A welded plinth carries an industrial robot, and this part is the plinth's footing on a concrete floor. The plinth's four upright walls, 8 mm thick, stand on it as a rectangle of 988 x 858 mm over the outside and are welded to it. M20 floor anchors hold it down and must be reachable from outside the walls. The robot can tip the plinth with 25 kN m in any direction, while 16 kN of weight rests on its middle. Floor space is limited to 1,250 x 1,100 mm. The hall is dry, and 300 are needed a year.

The footing has to spread the walls' load and give the anchors a rim outside them. It is one frame, laser-cut from 12 mm S235, which welds to the walls without preparation.

The frame measures 1,120 x 990 mm and is open in the middle by 900 x 770 mm, since only the strip near the walls carries load. Eight 22 mm anchor holes lie in two rows, 34 mm outside the long walls, which leaves room for a washer and the weld.

Tipped lengthwise, the weight takes back 16 × 0.56 = 9 kN m. The last pair of anchors then holds 16 / (2 × 1.01) = 7.9 kN each, even if the others do nothing. On a strip about 100 mm wide that bends the plate with 7,900 × 34 / 2,400 = 112 MPa, under half its yield.

Four 8.5 mm holes inside the walls hold the frame on a fixture while its edges are chamfered.

The model, in build123d:

```python
"""Plinth foot."""

import math
from collections import namedtuple
from build123d import *

PITCH = {3: 0.5, 4: 0.7, 5: 0.8, 6: 1.0, 8: 1.25, 10: 1.5, 12: 1.75, 16: 2.0, 20: 2.5}
CLEAR = {3: 3.4, 4: 4.5, 5: 5.5, 6: 6.6, 8: 9, 10: 11, 12: 13.5, 16: 17.5, 20: 22}
PLINTH_LENGTH = 1000
PLINTH_WIDTH = 870
PLINTH_TOP = 25
PLINTH_FOOT, PLINTH_FOOT_RIM, PLINTH_SET_IN = 12, 60, 6
BASE_UNDERSIDE = 4
BASE_PLATE = 30
Holes = namedtuple("Holes", "name face points d depth kind run", defaults=("through", 0))  # run: how deep a tapped hole's core runs on as a passage


def facing(way, x=0, y=0, z=0, spin=0):
    """The plane at (x, y, z) that looks along "+X" ... "-Z", turned by spin about its normal."""
    normal = Vector(*(int(way[0] + "1") * (axis == way[1]) for axis in "XYZ"))
    along = Vector(0, 1, 0) if way[1] == "X" else Vector(1, 0, 0)
    return Plane((x, y, z), along.rotate(Axis((0, 0, 0), normal), spin), normal)


def moved(plane, x=0, y=0, z=0, spin=0):
    return Plane(plane.location * Pos(x, y, z) * Rot(0, 0, spin))


def corners(length, width, x=0, y=0):
    return [(x + a * length / 2, y + b * width / 2) for a, b in ((1, 1), (-1, 1), (-1, -1), (1, -1))]


def rounded(points):
    """A polygon; a third number on a corner is its radius."""
    edges, turns = [], []
    for before, here, after in zip(points[-1:] + points, points, points[1:] + points[:1]):
        corner = Vector(*here[:2])
        come, go = (corner - Vector(*before[:2])).normalized(), (Vector(*after[:2]) - corner).normalized()
        back = here[2] * math.tan(math.radians(come.get_angle(go)) / 2) if len(here) > 2 else 0
        turns.append((corner - come * back, come, corner + go * back))
    for (start, come, end), (onward, _, _) in zip(turns, turns[1:] + turns[:1]):
        if (end - start).length > 1e-6:
            edges.append(Edge.make_tangent_arc(start, come, end))
        if (onward - end).length > 1e-6:
            edges.append(Edge.make_line(end, onward))
    return upward(Face(Wire(edges)))


def upward(face):
    return face if face.normal_at().Z > 0 else -face


def oblong(length, width, radius, x=0, y=0):
    return rounded([(*corner, radius) for corner in corners(length, width, x, y)])


def prism(sketch, at, height):
    return Solid.extrude(at * sketch, at.z_dir * height)


def turned(profile, at=Plane.XY):
    """The points (radius, height), revolved about the plane's normal."""
    return Solid.revolve(at.location * (Plane.XZ * rounded(profile)), 360, Axis(at.origin, at.z_dir))


def spots(holes):
    return [moved(holes.face, x, y) for x, y in holes.points]


def drill_depth(holes):
    return holes.run or holes.depth + {"tap": 3 * PITCH.get(holes.d, 0), "ream": 2}.get(holes.kind, 0)


def reaming_stock(d):
    return 0.2 if d <= 13 else 0.5


def cut_holes(groups):
    """Kinds: through, counterbore; tap, ream and ream in jig, which are blind; tap through and ream through."""
    for holes in groups:
        radius, over = holes.d / 2, 0 if holes.kind == "counterbore" else 0.5
        profile = [(0, over), (radius, over), (radius, -holes.depth), (0, -holes.depth)]
        if holes.kind in ("tap", "ream"):
            core = radius - (PITCH[holes.d] if holes.kind == "tap" else reaming_stock(holes.d)) / 2
            profile[3:] = [(core, -holes.depth), (core, -drill_depth(holes)), (0, -drill_depth(holes) - core * (0.6 if holes.run else 0.36))]
        add([turned(profile, at) for at in spots(holes)], mode=Mode.SUBTRACT)


def cut_pockets(pockets):
    for pocket in pockets:
        add(prism(oblong(pocket.length, pocket.width, pocket.radius), pocket.floor, pocket.depth), mode=Mode.SUBTRACT)


BASE_FIXTURE = Holes("holes for the fixture", facing("+Z", z=BASE_PLATE), corners(300, 560), 8.5, BASE_PLATE - BASE_UNDERSIDE)
Plate = namedtuple("Plate", "outline thick openings holes pockets", defaults=((), (), ()))


def disc(d, x=0, y=0):
    return Face(Wire.make_circle(d / 2, Plane((x, y, 0))))


def discs(d, points):
    return [disc(d, x, y) for x, y in points]


WALL_Y = PLINTH_WIDTH / 2 - PLINTH_SET_IN
PLINTH_FIXTURE = BASE_FIXTURE._replace(face=Plane.XY.offset(PLINTH_TOP), depth=PLINTH_TOP)
FLOOR_ANCHORS = [(x, side * (WALL_Y + 34)) for x in (-450, -150, 150, 450) for side in (-1, 1)]
PLINTH_FOOT_FIXTURE = PLINTH_FIXTURE._replace(face=Plane.XY.offset(PLINTH_FOOT), points=corners(800, 806), depth=PLINTH_FOOT)  # inside the walls
PLINTH_FOOT_PLATE = Plate(oblong(PLINTH_LENGTH + 2 * PLINTH_FOOT_RIM, PLINTH_WIDTH + 2 * PLINTH_FOOT_RIM, 20), PLINTH_FOOT,
                          [oblong(PLINTH_LENGTH - 100, PLINTH_WIDTH - 100, 40), *discs(CLEAR[20], FLOOR_ANCHORS)], [PLINTH_FOOT_FIXTURE])
plate = PLINTH_FOOT_PLATE

with BuildPart() as piece:
    with BuildSketch():
        add(plate.outline)
        if plate.openings:
            add(list(plate.openings), mode=Mode.SUBTRACT)
    extrude(amount=plate.thick)
    cut_pockets(plate.pockets)
    cut_holes([holes for holes in plate.holes if holes.kind != "countersink"])
    for holes in plate.holes:
        if holes.kind == "countersink":
            with Locations(*spots(holes)):
                CounterSinkHole(CLEAR[holes.d] / 2, 1.12 * holes.d, counter_sink_angle=90)

result = piece.part
```
